This part joins a propeller to a motor shaft on a quadcopter. The rotor turns anticlockwise, seen from above. Heights are from the top of the motor's bell.

- Shaft: 3.17 mm across, ending at 9.5 mm. A flat, 1.3 mm from the axis, runs from 0.5 to 5 mm.
- Air openings in the bell begin 8 mm from the axis and must stay clear.
- Propeller: hub 7.4 mm thick, bore 6.1. A washer 1.6 mm thick and an M6 nut with 9.5 mm of thread lie above it.
- Drag on the blades must not loosen the nut.
- Loads: 0.185 N m and 12 N of upward thrust, at up to 7,000 rpm. It must run in balance.
- It must come off the shaft for repair.
- Outdoor use; 6,000 a year.

At 7,000 rpm the bore and the propeller's seat must share one axis, so I turn the part from 6061-T6 aluminium bar. The shaft's bore is 3.18 mm.

The flange is 14 mm across, inside the 16 mm that the air openings allow, and 5.5 high. A cross hole at half its height takes two opposed M3 x 5 set screws. One bears on the flat, the other balances it, and both sink below the rim.

The 6 mm stud rises 17 mm above the flange. Hub and washer use 9 of these, which leaves 8 mm in the nut. The thread is right-handed, because drag pushes the propeller clockwise and so tightens the nut. The thread covers only the top 10 mm. It starts at 12.5 mm, above the end of the shaft's drilling at 10.6, so the two never thin the same section.

The model, in FreeCAD:

```python
"""Prop adapter."""

import FreeCAD as App
import Part
from FreeCAD import Vector

SHAFT_D = 3.17
ADAPTER_D = 14
ADAPTER_H = 5.5
STUD_D = 6
STUD_L = 17
ADAPTER_DEPTH = 10
ADAPTER_DRILL = 10.6


def bore(d, z0, z1):
    """Feature: a cylinder from z0 to z1, to be cut away."""
    return Part.makeCylinder(d / 2, z1 - z0, Vector(0, 0, z0))


def lead_in(d, z, size=0.3):
    """Feature: a chamfer at a bore's mouth."""
    return Part.makeCone(d / 2 + size, d / 2 - 0.1, size + 0.1, Vector(0, 0, z))


def turned(points):
    """Feature: a profile of (radius, z) revolved about z."""
    corners = [Vector(x, 0, z) for x, z in points]
    profile = Part.Face(Part.makePolygon(corners + corners[:1]))
    return profile.revolve(Vector(0, 0, 0), Vector(0, 0, 1), 360)


r, stud, top = ADAPTER_D / 2, STUD_D / 2, ADAPTER_H + STUD_L
adapter = turned([(0, 0), (r - 0.3, 0), (r, 0.3), (r, ADAPTER_H - 0.3), (r - 0.3, ADAPTER_H), (stud, ADAPTER_H), (stud, top - 0.7), (stud - 0.7, top), (0, top)])
adapter = adapter.cut(bore(SHAFT_D + 0.01, 0, ADAPTER_DEPTH))
adapter = adapter.cut(bore(3, 0, ADAPTER_DRILL))
adapter = adapter.cut(lead_in(SHAFT_D, 0))
# two opposed set screws keep it in balance
adapter = adapter.cut(Part.makeCylinder(3 / 2, 2 * r + 2, Vector(-r - 1, 0, ADAPTER_H / 2), Vector(1, 0, 0)))

result = adapter
Part.show(result)
```
